Two upright copper bars carry 12 V at the back of a server rack, inside a folded steel cage, and this part holds them apart and fixes them to the cage. The bars are 3 mm thick with 14 mm between their faces, and their front edges stand 56.5 mm or more ahead of the cage's inner back face. Each bar is held by two 3.5 x 13 tapping screws from outside, 26 mm ahead of that face: one bar's at +15 and -5 from mid-height, the other's at -15 and +5. Two 3.5 x 9.5 screws come through the 1 mm back at ±14. The cage is 34 wide inside. Server clips push towards the back with 50 N each; a bar weighs 0.55 kg and has three holders. The material must not feed a flame. The rack maker needs 4,500 a year.

At 4,500 a year a mould pays, and glass-filled nylon of class V0 is stiff, insulates and takes tapping screws. The body is 14 mm thick to space the bars, 34 deep and 60 high. A back flange 32 wide spreads the clips' push over the cage and steadies the pair sideways.

Solid, it would sink and cool slowly, so it is cored from both sides down to a 2.5 mm web, with walls of about the same thickness. The mould parts in the middle of the web, with one degree of draft each way. One slide forms the back and its two tapered pilot holes, 11 deep.

Four 7 mm bosses run right through with 2.8 mm pilot holes. Each takes a screw from one side only. The screw goes 10 mm in and ends 4 mm short of the other bar, which is ample at 12 V. Edges on the web are rounded by 0.8 mm.

The model, in CadQuery:

```python
"""Insulator."""

import cadquery as cq

SIDES = (-1, 1)
BUS_T = 3
BUS_APART = 17
INSULATOR = (32, 34, 60)
WALL, DRAFT, BOSS, PILOT, PILOT_DEEP = 2.5, 1, 7, 2.8, 11
BUS_SCREW_Y, BUS_SCREW_Z, BACK_SCREW_Z = -26, (15, -5), (-14, 14)


def rounded(length, width, radius):
    """A rectangle with rounded corners."""
    return cq.Sketch().rect(length, width).vertices().fillet(radius)


wide, deep, high = INSULATOR
half = (BUS_APART - BUS_T) / 2
bosses = [(BUS_SCREW_Y, s * z) for z in BUS_SCREW_Z for s in SIDES]
back_screws = [(0, z) for z in BACK_SCREW_Z]

# the spacer between the bars
spacer = cq.Workplane("YZ").placeSketch(rounded(2 * deep, high, 3)).extrude(half, both=True, taper=DRAFT)
# back flange
flange = cq.Workplane("YZ").rect(2 * WALL + 1, high).extrude(wide / 2, both=True, taper=DRAFT)
behind = cq.Workplane("XY").box(2 * wide, 2 * deep, 2 * high, centered=(True, False, True))
insulator = spacer.union(flange).cut(behind)

# cored from both sides
core = (
    cq.Workplane("YZ", origin=(WALL / 2, -deep / 2 - 0.25, 0))
    .placeSketch(rounded(deep - 2 * WALL - 0.5, high - 2 * WALL, 1))
    .extrude(half, taper=-DRAFT)
)
insulator = insulator.cut(core).cut(core.mirror("YZ"))

bus_bosses = cq.Workplane("YZ").pushPoints(bosses).circle(BOSS / 2).extrude(half, both=True, taper=DRAFT)
back_bosses = cq.Workplane("XZ").pushPoints(back_screws).circle(BOSS / 2).extrude(PILOT_DEEP)
boss_ends = cq.Workplane("XY").pushPoints([(0, -PILOT_DEEP, z) for z in BACK_SCREW_Z]).sphere(BOSS / 2)
insulator = insulator.union(bus_bosses).union(back_bosses).union(boss_ends)

insulator = insulator.faces("|X").filter(lambda f: abs(f.Center().x) < WALL).edges().fillet(0.8)

bus_pilots = cq.Workplane("YZ").pushPoints(bosses).circle(PILOT / 2).extrude(half, both=True)
back_pilots = (
    cq.Workplane("XZ").pushPoints(back_screws).circle(PILOT / 2 + 0.1).extrude(PILOT_DEEP, taper=DRAFT / 2)
)
result = insulator.cut(bus_pilots).cut(back_pilots)
```
